The cast connector cover on a robot's base must keep wires and coarse dust out, to IP40. It is taken off for service now and then. This part seals the joint.

Joint face, measured from its vertical centre line and its lower edge:

- Outline 160 mm wide and 205 mm high, corner radius 8 mm.
- The base's rim is 6 to 7 mm wide; the cover's wall is 4 mm, flush with the outline.
- Six M4 screws at 71.5 mm either side, at heights of 8.5, 83 and 196.5 mm. Each stands on a round boss of 15 mm.
- Round each screw the cover has a foot of 8 mm diameter that stands on the boss and fixes the gap at 1 mm.

Both faces are castings, one milled and one as cast. The seal must not show outside, and should come as one piece. Annual need: 1,500.

With the gap fixed at 1 mm by the cover's feet, the seal only has to fill it. Soft foam 1.5 mm thick is squeezed by a third. That takes up the unevenness of a cast face without bending the cover between screws. IP40 asks for no more, and a solid rubber would need much more force.

In an open gap, a ring just inside the outline would be seen all round as a 1 mm line. The cover's designer is therefore asked for a bead along the outer edge of the cover's wall, 1.5 mm wide and 1 mm high, milled level with the feet in one pass. It meets the base's rim, closes the gap and hides the foam. The cover does not have it yet: until it does, the foam can be seen in the gap, and the need that the seal must not show is missed. The ring follows the outline 2 mm inside it, 0.5 mm clear of the bead. Its band is 3.3 mm wide: it fills the 2 mm that are left of the cover's 4 mm wall, and ends 5.3 mm inside the outline, still on the base's rim.

At each screw the band grows into a round lobe of 14.8 mm, which matches the boss; toward the bead it is cut off along the ring's outer edge, up to 0.9 mm short of its full round. An 8.4 mm hole in it clears the 8 mm foot. The feet then also keep the ring from sliding, but they are only 1 mm high and do not grip it, and the joint stands upright. The foam therefore has an adhesive back, and is stuck to the cover before that is put on.

A steel-rule die cuts outline, opening and all six holes in one stroke from sheet.

The model, in OpenSCAD:

```openscad
// Connector gasket. x = 0 is the joint's vertical centre line; y counts from the base's underside, 13 mm below the joint's lower edge.

$fn = 96;

GASKET = 1;  // as squeezed
BOX_HALF = 80;
BOX_BOTTOM = 11;
BOX_TOP = 219;
REAR_SCREWS = [for (y = [-71.5, 71.5], z = [21.5, 96, 209.5]) [y, z]];

width = 3.3;
m = 4;
eps = 0.01;

// A rounded rectangle, given by its sides and its corner radius, grown by a margin.
module outline(x0, x1, y0, y1, r, by = 0) {
    hull()
        for (x = [x0 + r, x1 - r], y = [y0 + r, y1 - r])
            translate([x, y])
                circle(r + by);
}

module rear_outline(by = 0) {
    outline(-BOX_HALF, BOX_HALF, BOX_BOTTOM + 2, BOX_TOP - 1, 8, by);
}

// clear of the bead that the cover's outer edge has yet to get, 1.5 wide, to hide the foam
outside = -2;

module at_screws() {
    for (p = REAR_SCREWS)
        translate(p)
            children();
}

module foam() {
    linear_extrude(1.5 * GASKET)  // the adhesive back is on top, toward the cover
        difference() {
            intersection() {
                union() {
                    difference() {
                        rear_outline(outside);
                        rear_outline(outside - width);
                    }
                    at_screws() circle(m + 3.4);
                }
                rear_outline(outside);
            }
            at_screws() circle(m + 0.2);
        }
}

foam();
```
